This piece closes the free end of a belt-driven actuator and houses its idler, whose holder measures 38 x 29.6 mm, stands from 9 to 56.8 mm above the machine bed, and must slide 4 mm each way along the body. Taking the body's end face as datum, the idler's axis lies 32 mm out on the centre line, and the 25 mm wide belt enters on edge, centred 36 mm high and 19 mm over its strands. Seen from the free end, the body offers M6 threads at 37.5 mm either side, the right one 8.5 and the left one 23.5 mm high, and 4 mm dowels at 16 mm. A 12 mm bumper, 20 mm right of centre and 35 mm high, stops the table; a sealing band ends on top at 53.3 mm, under a clamp with two M3 screws, 6.5 mm out and 23 mm either side. A 3 mm cover, 53.4 x 47.4 mm and centred 36 mm out, carries the holder from below; its four M3 screws stand 40 mm apart along the body and 39 mm across. The belt pulls the idler inward with up to 1,440 N. Yearly need: 1,000.

The belt presses this block onto the body, so two screws are enough to hold it. A stepped 6063-T6 extrusion, cut 66 long, gives the outside, and milling does the rest.

The idler's pocket is cut from below, which leaves the top closed against dust. It is 48 x 30, so the 38 mm holder has 5 mm at each end for its 4 mm of travel. The roof at 56.9 leaves the holder 0.1 of play, so the belt can tip it by 0.15° at most.

A tension bolt bears on the 5 mm end wall. A slotted hole in one side lets a locking screw follow the holder.

The last 11 mm toward the body is stepped down to 53.3 for the band and its clamp. The bumper's foot is gripped in an 11.2 mm hole, and a 15 mm room above lets it bulge. The underside stands 1 mm off the bed, so only the body seats there.

The part in FreeCAD (millimetres):

```python
"""End block."""

import FreeCAD as App
import Part
from FreeCAD import Vector

PITCH = {3: 0.5, 4: 0.7, 5: 0.8, 6: 1.0, 8: 1.25}
CLEAR = {3: 3.4, 4: 4.5, 5: 5.5, 6: 6.6}
TAP_DEPTH = {3: 10, 4: 11, 5: 13, 6: 13}  # of blind threads
LEAD_IN = 0.4
BODY_W = 90
UPPER_W = 61
LEDGE_H = 31
PORT_Y, PORT_Z = 37.5, (8.5, 23.5)
END_PORTS = [(-PORT_Y, PORT_Z[0]), (PORT_Y, PORT_Z[1])]
DOWEL_DEPTH = 7
DOWEL_FREE = 4.1
DOWELS = [(side * PORT_Y, sum(PORT_Z) / 2) for side in (-1, 1)]
BAND_Z = 53.3
CLAMP_X = 6.5
CLAMP_Y = 23
CLAMP_THREAD = 7.5
BELT_Z = 36
PULLEY_W = 26
FLANGE_T = 1
FLANGE_HUB = 0.5
SPAN = PULLEY_W + 2 * (FLANGE_T + FLANGE_HUB)  # between the bearings of either pulley
MOTOR_X, CENTRES = 724, 756
IDLER_X = MOTOR_X - CENTRES
WINDOW_H = SPAN
END_PLAY = 0.3  # of either pulley with its bearings
BUMPER_AT = (-20, 35)
BUMPER_HOLE, BUMPER_IN, BUMPER_ROOM, BUMPER_FREE = 11.2, 9.5, 15, 6.5  # gripped at its foot, and free to bulge above: the seat has room for all of it
RISE, EDGE_R = 1, 2.5  # the end pieces stand clear of the mounting face
END_L, END_H, NOTCH_L, END_EDGE = 66, 60, 11, 1
TENSION_Z = 33
POCKET_X, POCKET_L, POCKET_W, POCKET_R = -37, 48, 30, 7.5
RELIEF_W, RELIEF_TOP = 15, 58.2  # the pocket's roof keeps the upper bearing in, and clears the turning shaft
RECESS_X, RECESS_L, RECESS_W, RECESS_Z, RECESS_R = -36, 54, 48, 9, 5.5
END_COVER_SCREWS = [(x, y) for x in (-20, 20) for y in (-19.5, 19.5)]
YOKE_W = 29.6
YOKE_WINDOW = 21.5
YOKE_WINDOW_R = 2.75  # in holder and end block: the corners clear a belt that runs against a flange, with the idler at either end of its play
YOKE_PLAY = 0.1  # between cover and roof: the belt can tip the idler by 0.15 degrees at most
POCKET_Y = (YOKE_W - POCKET_W) / 2  # the holder lies against the wall that its locking screw draws it to
LOCK_X, LOCK_Z, LOCK_SINK, LOCK_RECESS = -15, 45, 8.5, 11
TAKE_UP = 4  # each way; tensioning the belt takes 1
DRIVE_BEARING = (12, 24, 6)  # 6901
PX = Vector(1, 0, 0)
NX = Vector(-1, 0, 0)
PY = Vector(0, 1, 0)
PZ = Vector(0, 0, 1)
NZ = Vector(0, 0, -1)
UPPER_BEARING_Z = BELT_Z + SPAN / 2
BEARING_TOP = UPPER_BEARING_Z + DRIVE_BEARING[2]
YOKE_TOP = BEARING_TOP + END_PLAY
POCKET_TOP = YOKE_TOP + YOKE_PLAY


def both_sides(half):
    """A symmetric outline from the corners of its right half, listed from the bottom up."""
    return half + [(-u, v, r) for u, v, r in reversed(half)]


def outline(corners):
    """A face through square corners (point, radius), each of them rounded."""
    arcs = []
    for i, (p, r) in enumerate(corners):
        a = (corners[i - 1][0] - p).normalize() * r
        b = (corners[(i + 1) % len(corners)][0] - p).normalize() * r
        arcs.append((p + a, p + (a + b) * (1 - 0.5 ** 0.5), p + b))
    edges = []
    for i, arc in enumerate(arcs):
        edges.append(Part.LineSegment(arcs[i - 1][2], arc[0]).toShape())
        edges.append(Part.Arc(*arc).toShape())
    return Part.Face(Part.Wire(edges))


def rounded_rectangle(centre, u, v, radius):
    """A face that reaches from its centre by the vectors u and v, each way."""
    return outline([(centre - u - v, radius), (centre + u - v, radius),
                    (centre + u + v, radius), (centre - u + v, radius)])


def slot(centre, width, across):
    """A face along x, as long as the take-up needs."""
    left, right = centre + NX * TAKE_UP, centre + PX * TAKE_UP
    side, tip = across * (width / 2), PX * (width / 2)
    return Part.Face(Part.Wire([
        Part.LineSegment(left - side, right - side).toShape(),
        Part.Arc(right - side, right + tip, right + side).toShape(),
        Part.LineSegment(right + side, left + side).toShape(),
        Part.Arc(left + side, left - tip, left - side).toShape(),
    ]))


def bore(at, into, d, depth, lead_in=0):
    """The tools for a flat-bottomed hole from a point on a face into the part."""
    tools = [Part.makeCylinder(d / 2, depth, at, into)]
    if lead_in:
        tools.append(Part.makeCone(d / 2 + lead_in, d / 2, lead_in, at, into))
    return tools


def core_hole(size, depth=None):
    """The tap drill and its depth: a blind thread is drilled three pitches deeper than it is tapped."""
    return round(size - PITCH[size] + 0.01, 1), (depth or TAP_DEPTH.get(size, 0)) + 3 * PITCH[size]


def tapped(at, into, size, depth=None):
    """The tools for a blind metric thread."""
    return bore(at, into, size, depth or TAP_DEPTH[size]) + bore(at, into, *core_hole(size, depth))


def end_block_corners():
    side, upper = BODY_W / 2, UPPER_W / 2
    return both_sides([(side, RISE, EDGE_R), (side, LEDGE_H, EDGE_R), (upper, LEDGE_H, 1), (upper, END_H, EDGE_R)])


def belt_window(x, width, radius):
    return rounded_rectangle(Vector(x, 0, BELT_Z), PY * (width / 2), PZ * (WINDOW_H / 2), radius)


def bumper_seat(at, into):
    """The hole that grips a bumper's foot, and the room in which the rest of it bulges."""
    return (bore(at, into, BUMPER_ROOM, BUMPER_FREE)
            + bore(at + into * BUMPER_FREE, into, BUMPER_HOLE, BUMPER_IN - BUMPER_FREE, LEAD_IN))


block = outline([(Vector(0, u, v), r) for u, v, r in end_block_corners()]).extrude(NX * END_L)
block = block.makeFillet(END_EDGE, [e for e in block.Edges if abs(e.CenterOfMass.x + END_L) < 1e-4])

cuts = [Part.makeBox(NOTCH_L, BODY_W, END_H, Vector(-NOTCH_L, -BODY_W / 2, BAND_Z))]
pocket = rounded_rectangle(Vector(POCKET_X, POCKET_Y, 0), PX * (POCKET_L / 2), PY * (POCKET_W / 2), POCKET_R)
cuts.append(pocket.extrude(PZ * POCKET_TOP))
cuts.append(slot(Vector(IDLER_X, 0, 0), RELIEF_W, PY).extrude(PZ * RELIEF_TOP))
for width, depth in ((LOCK_RECESS, LOCK_SINK), (CLEAR[5], UPPER_W / 2)):
    lock = slot(Vector(IDLER_X + LOCK_X, UPPER_W / 2, LOCK_Z), width, PZ)
    cuts.append(lock.extrude(Vector(0, -depth, 0)))
recess = rounded_rectangle(Vector(RECESS_X, 0, 0), PX * (RECESS_L / 2), PY * (RECESS_W / 2), RECESS_R)
cuts.append(recess.extrude(PZ * RECESS_Z))
cuts.append(belt_window(0, YOKE_WINDOW, YOKE_WINDOW_R).extrude(PX * POCKET_X))
for y, z in END_PORTS:
    cuts += bore(Vector(-END_L, y, z), PX, CLEAR[6], END_L)
cuts += bore(Vector(-END_L, 0, TENSION_Z), PX, CLEAR[5], END_L + POCKET_X)
for y, z in DOWELS:
    cuts += bore(Vector(0, y, z), NX, DOWEL_FREE, DOWEL_DEPTH, LEAD_IN)
cuts += bumper_seat(Vector(0, *BUMPER_AT), NX)
for y in (-CLAMP_Y, CLAMP_Y):
    cuts += tapped(Vector(-CLAMP_X, y, BAND_Z), NZ, 3, CLAMP_THREAD)
for x, y in END_COVER_SCREWS:
    cuts += tapped(Vector(RECESS_X + x, y, RECESS_Z), PZ, 3)

for tool in cuts:
    block = block.cut(tool)

result = block.removeSplitter()
Part.show(result)
```
